We need a foot for the ends of a drone's two landing skids, four to an aircraft and 800 a year.

The skid is a carbon tube, 18 mm outside and 16 inside, lying level, with its ends free for 145 mm. Between them one joint 22.4 mm across holds it to its leg, and this must stay off flat ground. A hard landing brings 250 N on the aircraft, so about 63 N on each foot.

Crews land on gravel, wet grass and hot roofs, and drag the aircraft, which weighs up to 11.6 kg, into its case. The foot must stay on through that, yet be replaceable by hand. It should also cover the tube's sharp end.

A foot that grips, cushions and comes off by hand calls for rubber. EPDM stands sun and rain, and is pressed in a simple two-part mould that opens at the foot's widest ring.

The foot is 30 mm across there, so it touches the ground 3.8 mm before the 22.4 mm joints do. It narrows to a 3 mm thick sleeve round the tube.

That sleeve covers 21 mm of tube. Its bore is 16.5, so it stretches by 1.5 and grips by friction, without glue. The last millimetre flares to 18.8 to start it on the tube.

A bore of 17.6, stretched by only 0.4, would grip too weakly. In rubber of about 4 MPa it would press with 0.02 MPa on 1130 mm² of tube, so at a friction of 0.5 about 12 N would draw the foot off, while a quarter of the aircraft's weight, dragged over rough ground at a friction of 0.8, pulls with 23 N. A moulded bore also varies by about 0.25 either way. Stretched rubber also slackens with time and heat, by up to a third. The bore of 16.5 presses with 0.1 MPa and so grips with about 56 N, or 44 N at its loosest, of which 29 N is left once the rubber has slackened. At its tightest it takes about 70 N, and still comes off by hand with a twist.

Inside, the tube's end stops on a step. Beyond the step a hollow 8 mm deep saves rubber, and 4 mm of solid end takes knocks. The whole foot is 33 mm long.

CAD program (FreeCAD, mm):

```python
"""Skid cap. z points outward from the skid tube's end."""

import math

import FreeCAD as App
import Part
from FreeCAD import Vector

SKID_D = 18
CAP_D = 30
CAP_IN = 21
CAP_WIDEST = 4
CAP_OUT = 12
CAP_BORE_D = 16.5  # stretched by 1.5 over the tube, so that dragging doesn't pull the cap off
CAP_RING_R = 10
CAP_RING_W = 1.4


def outline(*corners):
    """A closed outline through the corners; a third number rounds that corner."""
    points = [Vector(c[0], 0, c[1]) for c in corners]
    edges = []
    starts = []
    ends = []
    for i, (point, corner) in enumerate(zip(points, corners)):
        if len(corner) < 3:
            starts.append(point)
            ends.append(point)
            edges.append(None)
            continue
        radius = corner[2]
        back = (points[i - 1] - point).normalize()
        ahead = (points[(i + 1) % len(points)] - point).normalize()
        half = back.getAngle(ahead) / 2
        length = radius / math.tan(half)
        middle = point + (back + ahead).normalize() * (radius / math.sin(half) - radius)
        starts.append(point + back * length)
        ends.append(point + ahead * length)
        edges.append(Part.Arc(starts[-1], middle, ends[-1]).toShape())

    path = []
    for i, arc in enumerate(edges):
        if arc:
            path.append(arc)
        path.append(Part.LineSegment(ends[i], starts[(i + 1) % len(points)]).toShape())
    return Part.Face(Part.Wire(path))


def turned(*corners):
    """Revolves corners (radius, height) about z."""
    return outline(*corners).revolve(Vector(0, 0, 0), Vector(0, 0, 1), 360)


# The step at z = 0 is wider than the tube's wall, so that the tube can't slip into the hollow
CAP_BORE = [
    (0, CAP_OUT - 4),
    (CAP_BORE_D / 2 - 1.3, CAP_OUT - 4),
    (CAP_BORE_D / 2 - 1.2, 0),
    (CAP_BORE_D / 2, 0),
    (CAP_BORE_D / 2, 1 - CAP_IN),
    (SKID_D / 2 + 0.4, -CAP_IN),
]

cap = turned(
    *CAP_BORE,
    (11.2, -CAP_IN),
    (11.7, -5, 10),
    (CAP_D / 2, CAP_WIDEST),
    (CAP_D / 2 - 0.1, CAP_OUT, 2),
    (CAP_RING_R + CAP_RING_W / 2, CAP_OUT),
    (CAP_RING_R, CAP_OUT - CAP_RING_W / 2, 0.3),
    (CAP_RING_R - CAP_RING_W / 2, CAP_OUT),
    (0, CAP_OUT),
)

result = cap
Part.show(result)
```
